- Job: a flat disc clamped between a robot's tool face and the gripper's deck. It carries an upright guard round a rotary feed-through.
- Datum: the tool axis, with X through the tool dowel.
- Tool face: 230 mm across, with a 100 mm centring recess. The boss that fits it stands on the gripper's deck and passes through the disc. Six M12 screws stand on an 80 mm radius from 30° on, every 60°; the 12 mm dowel is at 0° on the same radius.
- Feed-through: 352 mm across, with four M6 screws on a 166 mm radius at 45° and every 90°. Its two 6 mm dowels sit on 163 mm at 20° and 200°.
- Guard: two upright strips, outer radius 246 mm, welded on.
- Load: 240 kN of clamping from the six screws, on 35 mm washers under the deck; 250 kg hangs below.
- Washed down often; hands touch the edge.
- 400 a year.

The disc lies in the joint that carries the whole gripper, so it must not creep. Spread over the tool face, 240 kN would give 240,000 / 33,500 mm² = 7 MPa, but it gathers round the screws. Even on no more than the washers' area, each screw's 40 kN gives 40,000 / 819 mm² = 49 MPa, which is still little for steel that yields at about 200 MPa. Stainless 304 also stands the washing without paint, and paint would settle in a clamped joint.

I take 4 mm sheet. It welds well to the guard strips and adds little to the screws' length. A diameter of 500 mm leaves 4 mm outside the guard for the seam.

Boss and dowels locate other parts, not this one, so their holes are loose: 101 mm for the boss, 13.5 mm for the tool dowel and screws, 6.6 mm for the small screws and dowels. No hole then needs reaming, and the laser cuts them all. The rim is chamfered 0.5 mm on both sides.

The model, in CadQuery:

```python
"""Tray."""

import cadquery as cq

EDGE_BREAK = 0.5  # the rim's chamfer
CLEAR = {3: 3.4, 4: 4.5, 5: 5.5, 6: 6.6, 8: 9, 10: 11, 12: 13.5, 16: 17.5, 20: 22, 24: 30}
TOOL_SCREWS = (80, 6)
TOOL_CENTRE = 100
TRAY_D = 500
TRAY_SHEET = 4
FEED_SCREWS = (166, 4)
FEED_DOWEL_R = 163

TOOL_DOWEL_AT = (TOOL_SCREWS[0], 0)


def screw_circle(wp, radius, count):
    """Evenly spaced points; they straddle the X axis."""
    return wp.polarArray(radius, 180 / count, 360, count)


blank = cq.Workplane("XY").circle(TRAY_D / 2).extrude(TRAY_SHEET).faces("|Z").edges().chamfer(EDGE_BREAK)

plate = blank.faces(">Z").workplane(origin=(0, 0, 0)).hole(TOOL_CENTRE + 1)
plate = screw_circle(plate, *TOOL_SCREWS).hole(CLEAR[12])
plate = plate.pushPoints([TOOL_DOWEL_AT]).hole(CLEAR[12])
plate = screw_circle(plate, *FEED_SCREWS).hole(CLEAR[6])
plate = plate.polarArray(FEED_DOWEL_R, 20, 360, 2).hole(CLEAR[6])

result = plate
```
